Design the ring that surrounds the O-ring of a vacuum flange joint, backs the rubber and limits a flange's tipping when one side is tightened first. About the joint's axis and mid-plane, the cord is 5.2 mm thick on a 93.8 mm centre circle; clamping pushes its outside from 99 to about 100.8 mm, and the part must follow it out and back. A garter spring with a 1.8 mm coil on a 105.8 mm centre circle pulls the part inward by its 3 N tension. The flanges stop 3.9 mm apart on an inner ring whose flat ends at 89.7 mm diameter. Their rim is 110 mm across, and the part should stay inside it when clamped cold with a nominal cord. A tipping flange can press 6.25 kN on an eighth of the ring. It works in air, bakes at 180 °C and may weigh 25 g. Yearly need: 1,500.

Following the cord out by 1.8 mm on diameter rules out a closed ring, so this one is split. The 4.5 mm gap opens to about 10 mm, and its inner ends are chamfered at 45° to slide on the rubber. An outside of 107.8 mm grows to about 109.6 mm, just inside the rim.

At 3.85 mm thick it is free to move, yet a flange tips only 0.05 / 8.85 = 0.0056 rad before bearing on it. A round seat 0.3 mm deep in the 98.4 mm bore keys on the cord.

The spring lies in a full-radius groove 2 mm wide and 1.9 mm deep. The 2.5 mm web behind it carries the tipping load at about 65 MPa, or about 85 MPa where the opened split takes 10 mm out of that eighth. The 0.93 mm groove walls are weaker and may bend slightly first.

Aluminium 6061-T6 gives about 12 g, where steel would give 35 g. The ring is turned from tube in two chuckings, split on the mill, tumbled and washed.

The model, in CadQuery:

```python
"""Spacer ring."""

import cadquery as cq

RIB_T = 3.9  # the flanges' metal stop
SEAT_D = 88.6  # root of the O-ring's seat
CORD = 5.2  # as thinned by the O-ring's stretch into its seat; the two flanges squeeze it by 25%, down to the rib
SEAL_D = SEAT_D + CORD
SPACER_D = 107.8  # 109.6 when clamped, within the 110 rim of an ISO-K 80 flange
SPACER_BORE = 98.4
SPACER_T = RIB_T - 0.05  # just free to open; it bears the clamps' load as soon as a flange tips or dishes
GROOVE_D = 104  # root of the spring groove
GROOVE_W = 2
RIM_BREAK = 0.2
BORE_BREAK = 0.3  # leads the bore over the O-ring
SPLIT_W = 4.5
SPLIT_BREAK = 0.2  # at the seat's root, so that the ends slide on the rubber

section = (
    cq.Sketch()
    .push([((SPACER_D + SPACER_BORE) / 4, 0)])
    .rect((SPACER_D - SPACER_BORE) / 2, SPACER_T)
    .reset()
    .vertices(">X")
    .chamfer(RIM_BREAK)
    .reset()
    .vertices("<X")
    .chamfer(BORE_BREAK)
    .reset()
    .push([(SEAL_D / 2, 0)])  # hollow seat that keys on the O-ring
    .circle(CORD / 2, mode="s")
    .reset()
    .push([(SPACER_D / 2, 0)])  # U groove for the spring
    .slot(SPACER_D - GROOVE_D - GROOVE_W, GROOVE_W, mode="s")
    .reset()
)
spacer = cq.Workplane("XZ").placeSketch(section).revolve(360, (0, 0, 0), (0, 1, 0))

# the split
split = (
    cq.Workplane("XY")
    .moveTo(SPACER_D / 2, 0)
    .rect(SPACER_D, SPLIT_W)
    .extrude(SPACER_T, both=True)
)
# 45 degree chamfer inside each end
end_chamfer = (
    cq.Workplane("XY")
    .moveTo(SEAL_D / 2, 0)
    .polygon(4, CORD + SPLIT_W + 2 * SPLIT_BREAK)
    .extrude(SPACER_T, both=True)
)

result = spacer.cut(split).cut(end_chamfer)
```
